Two parallel guide shafts carry the moving gantry of a desktop router under its table. Design the shaft.

- It spans 332 mm between the inner faces of two end plates, each 14 mm thick. Each plate has a seat 3 mm deep, bored to suit the shaft, and a 5.5 mm hole through on the same axis.
- Two ball bushings run along it. They are chosen with the shaft from the standard metric series; their housing has room for an outside diameter of 30 mm at most.
- Worst load: 45 N of gantry weight at mid-span, and about 35 N more in a cut.
- Sag under the weight alone: 0.1 mm at most, because it shows in engraving depth.
- The shaft also ties the end plates together, and must come out with hand tools.
- Indoors, with fine abrasive dust.
- 3,000 a year.

Sag picks the diameter. At 12 mm, 45 N over 332 mm gives 0.16 mm, too much. At 16 mm it gives 45 × 332³ / (48 × 210,000 × 3,217) = 0.05 mm. The next size, 20 mm, needs a 32 mm bushing, which the housing cannot take.

The balls press on the shaft at points, so the surface has to be hard and ground. I buy hardened shafting already ground to size and only cut it to length: 332 + 2 × 3 = 338 mm, to the bottoms of both seats.

Each end is faced and tapped M5, 16 mm deep, in the core, which stays soft enough to cut. A screw through 11 mm of plate then pulls the shaft square against its seat and ties the frame. The 0.5 mm chamfers help the shaft into seats and bushings without scraping the balls.

CAD program (FreeCAD, mm):

```python
"""Y shaft."""

import math
import FreeCAD as App
import Part
from FreeCAD import Vector

UP = Vector(0, 0, 1)
DOWN = Vector(0, 0, -1)
PITCH = {2.5: 0.45, 3: 0.5, 4: 0.7, 5: 0.8, 6: 1.0}
DRILL_POINT = 140
Y_BUSH = (16, 28, 37)
SHAFT_SEAT = 3
TABLE_L = 360
PLATE_T = 14
Y_SHAFT_L = TABLE_L - 2 * (PLATE_T - SHAFT_SEAT)


def tap_drill(m, depth):
    """Diameter and full depth of the hole under a blind thread."""
    return round(m - PITCH[m], 2), round(depth + 3 * PITCH[m], 1)


def tapped(body, start, out, m, depth):
    d, drilled = tap_drill(m, depth)
    point = d / 2 / math.tan(math.radians(DRILL_POINT / 2))
    into = out * -1
    body = body.cut(Part.makeCylinder(m / 2, depth, start, into))
    body = body.cut(Part.makeCylinder(d / 2, drilled - depth, start + into * depth, into))
    return body.cut(Part.makeCone(d / 2, 0, point, start + into * drilled, into))


SHAFT_TAPS = {"Y": (5, 16), "X": (5, 15), "Z": (4, 10)}  # thread and depth at each end
SHAFT_CHAMFER = 0.5


def guide_shaft(d, length, tap):
    shaft = Part.makeCylinder(d / 2, length)
    shaft = shaft.makeChamfer(SHAFT_CHAMFER, [e for e in shaft.Edges if isinstance(e.Curve, Part.Circle)])
    shaft = tapped(shaft, Vector(0, 0, 0), DOWN, *tap)
    shaft = tapped(shaft, Vector(0, 0, length), UP, *tap)
    return shaft


def make_y_shaft():
    return guide_shaft(Y_BUSH[0], Y_SHAFT_L, SHAFT_TAPS["Y"])


result = make_y_shaft()
Part.show(result)
```
